Dirt that a robot's brush roller misses slips out behind it. Design the lip that closes the gap between the suction mouth's rear edge and the floor.

Measure x rearward from the roller's axis and z up from the floor. The roller's axis is at z = 20. Its rubber flaps turn at a radius of 19.8 mm, and its bristles, once they are off the floor, at up to 20.5 mm. The mouth is 153 mm wide, and its rear edge is at x = 18.4. Behind that edge, the guard's floor has its upper face at z = 7. A clamping strip is screwed down over it, with its underside at z = 8.8 and its front edge at x = 18. In that underside runs a groove with closed ends, from x = 19.1 to 20.45, up to z = 10.3 and 151 mm long.

The lip drags over carpet and grit all day and gets pulled rearward by sill edges as the robot drives on. It must not come out, and must be replaceable. We need 300,000 a year.

The lip has the same section all along, so an extruded profile, cut to 150.6 mm, is the cheapest way to make it. Nitrile rubber stands up to abrasion and to greasy dirt.

The lip hangs through the mouth just ahead of its rear edge and ends 0.2 mm above the floor. It is 0.9 mm thick at the tip and about 1.45 mm at the root, so a drag at the tip bends its upper half about evenly, and not just the root. When it is pushed rearward, the mouth's edge supports it.

The foot lies on the guard's floor and is 2 mm thick. The clamp leaves 1.8 mm, which squeezes it by 10%. Friction alone might let it creep, so a bead of 1.25 mm, 1.2 mm high, stands on the foot's rear end and locks in the groove.

The foot's front corner is sqrt(16.9² + 11²) = 20.2 mm from the roller's axis. The flaps pass it by 0.4 mm, the soft bristles brush it by up to 0.3 mm, and both sweep up what the lip has gathered.

The model, in build123d:

```python
"""Scraper. x runs rearward from the robot's middle, so the roller's axis is at x = 15; z = 0 is the floor."""

import math
from build123d import *

GUARD_Z = 5
MOUTH = (-2.2, 33.4, 76.5)


def grown(points, grow):
    """Corners (x, y, radius) of an outline that is moved outward by grow."""
    spots, out = [Vector(*p[:2]) for p in points], []
    hand = math.copysign(1, sum(a.cross(b).Z for a, b in zip(spots, spots[1:] + spots[:1])))
    for k, p in enumerate(spots):
        a, b = (p - spots[k - 1]).normalized(), (spots[(k + 1) % len(spots)] - p).normalized()
        q = p + Vector((a + b).Y, -(a + b).X) * (hand * grow / (1 + a.dot(b)))
        r = points[k][2] if len(points[k]) > 2 else 0
        out.append((q.X, q.Y, r and max(r + grow * math.copysign(1, hand * a.cross(b).Z), 0.2)))
    return out


def outline(points, z=0.0, grow=0.0):
    """A wire of lines and corner radii at height z."""
    corners = grown(points, grow)
    spots, ends, edges = [Vector(x, y, z) for x, y, _ in corners], [], []
    for k, p in enumerate(spots):
        a, b, r = (spots[k - 1] - p).normalized(), (spots[(k + 1) % len(spots)] - p).normalized(), corners[k][2]
        half = math.radians(a.get_angle(b)) / 2
        ends.append((p + a * (r / math.tan(half)), p + (a + b).normalized() * (r / math.sin(half) - r), p + b * (r / math.tan(half))) if r else (p, None, p))
    for k, (start, middle, end) in enumerate(ends):
        if middle is not None:
            edges.append(Edge.make_three_point_arc(start, middle, end))
        if (ends[(k + 1) % len(ends)][0] - end).length > 1e-5:
            edges.append(Edge.make_line(end, ends[(k + 1) % len(ends)][0]))
    return Wire(edges)


def sketch(points, z=0.0, grow=0.0):
    return Face(outline(points, z, grow))


SCRAPER_BEAD = (MOUTH[1] + 0.75, MOUTH[1] + 2, GUARD_Z + 5.2)            # front, rear and top of the bead on its foot
SCRAPER = [(MOUTH[1] - 0.6, 0.2), (MOUTH[1] - 0.05, GUARD_Z + 2), (SCRAPER_BEAD[1], GUARD_Z + 2), SCRAPER_BEAD[1:], SCRAPER_BEAD[::2], (SCRAPER_BEAD[0], GUARD_Z + 4), (MOUTH[1] - 1.5, GUARD_Z + 4), (MOUTH[1] - 1.5, 0.2)]
SCRAPER_HALF = MOUTH[2] - 1.2

with BuildPart() as scraper:
    extrude(Plane.XZ * sketch(SCRAPER), SCRAPER_HALF, both=True)

result = scraper.part
```
